Please design the impeller for a five-stage household pump, without its front shroud, which is a separate moulding. Each stage has to give 11.8 m with the outlet shut, at 2,760 rpm, anticlockwise seen from the suction side; allow 5% for losses. All five together may take no more than 1,000 W at any flow, which is 0.7 N m each.

Heights are from the motor-side end of the hub:

- Shaft: 12 mm with two flats 10 mm apart. Hubs stand end to end at 25 mm pitch and are clamped together.
- Diffuser: fixed disc with its face at 8.5 mm and a 20.2 mm bore round the hub; guide vanes begin at 110 mm diameter.
- Shroud: flat face at 17.5 mm, 108 mm outside, 36 mm eye. It has to be joined to the vanes for good and can take tongues 1 mm deep.

The water is clean and cold. Glass-filled PPE isn't available in our moulding shop. Yearly need: 100,000.

Head sets the diameter. At 46 rev/s a 108 mm rim moves at π × 0.108 × 46 = 15.6 m/s, and u²/2g is 12.4 m, or 11.8 m after losses. It clears the guide vanes by 1 mm.

Power sets the passages. Six vanes curve backward and leave at 15 degrees through a height of only 3.5 mm, which should hold five impellers to about 950 W, to be tested. The passage is 4.5 mm high near the eye. The back disc grows from 2 to 3 mm toward the rim to narrow it, so the shroud's face can stay flat.

With the shroud separate, the vanes stand open and the part draws from a plain two-part mould. They rise 1 mm above the shroud's face as tongues for an ultrasonic weld. The material is PP-GF30, since glass-filled PPE isn't available.

The 18 mm hub is the full 25 mm long, so the hubs themselves space the stages. The flatted bore opens slightly toward both ends for the cores. The back disc stays 2.5 mm from the diffuser.

The model, in CadQuery:

```python
"""Impeller. Hub, back disc and six backward-curved vanes; the hubs space the stages."""

import math
import cadquery as cq

STAGE_L = 25
IMPELLER_R, NECK_R, HUB_R, VANE_Z, VANE_H, EXIT_H, DISC = 54, 20, 9, 13, 4.5, 3.5, 2
DRIVE_D = 12
DRIVE_AF = 10


def polar(r, degrees):
    return cq.Vector(r * math.cos(math.radians(degrees)), r * math.sin(math.radians(degrees)), 0)


def vane(thickness, *spots):
    """A curved blade through three (r, degrees) spots."""
    points = [polar(*s) for s in spots]
    arc = cq.Edge.makeThreePointArc(*points)
    center, shift = arc.arcCenter(), thickness / 2 / arc.radius()
    inner = [center + (p - center) * (1 - shift) for p in points]
    outer = [center + (p - center) * (1 + shift) for p in points]
    return (
        cq.Workplane("XY", origin=(0, 0, VANE_Z))
        .moveTo(inner[0].x, inner[0].y)
        .threePointArc(inner[1], inner[2])
        .tangentArcPoint(outer[2], relative=False)
        .threePointArc(outer[1], outer[0])
        .tangentArcPoint(inner[0], relative=False)
        .close()
    )


def flatted(d, across_flats, z, draft):
    """A round bore with two flats, widening by the draft from z to both ends."""
    low, high = (abs(end - z) * math.tan(math.radians(draft)) for end in (0, STAGE_L))
    r, flat = d / 2, across_flats / 2
    bore = (
        cq.Workplane("XZ")
        .polyline([(0, 0), (r + low, 0), (r, z), (r + high, STAGE_L), (0, STAGE_L)])
        .close()
        .revolve(360, (0, 0, 0), (0, 1, 0))
    )
    flats = (
        cq.Workplane("XZ")
        .polyline([(-flat - low, 0), (flat + low, 0), (flat, z),
                   (flat + high, STAGE_L), (-flat - high, STAGE_L), (-flat, z)])
        .close()
        .extrude(d, both=True)
    )
    return bore.intersect(flats)


VANE, VANES, TONGUE = [(22, -8), (35, -55), (52, -105)], 6, 1  # a 15 degree exit keeps the shaft power to 1 kW at any flow

back = VANE_Z - DISC
impeller = (
    cq.Workplane("XZ")
    .polyline([(0, 0), (HUB_R - 0.15, 0), (HUB_R, back), (IMPELLER_R, back),
               (IMPELLER_R, VANE_Z + VANE_H - EXIT_H), (NECK_R, VANE_Z), (HUB_R, VANE_Z),
               (HUB_R - 0.2, STAGE_L), (0, STAGE_L)])
    .close()
    .revolve(360, (0, 0, 0), (0, 1, 0))
    .edges("%CIRCLE")
    .filter(lambda e: abs(e.radius() - HUB_R) < 1e-4 and e.Center().z > VANE_Z - DISC / 2)
    .fillet(3)
)

blade = vane(2, *VANE).extrude(VANE_H + TONGUE, taper=1)
for i in range(VANES):
    impeller = impeller.union(blade.rotate((0, 0, 0), (0, 0, 1), i * 360 / VANES))

result = impeller.cut(flatted(DRIVE_D + 0.06, DRIVE_AF + 0.06, back, 0.55))
```
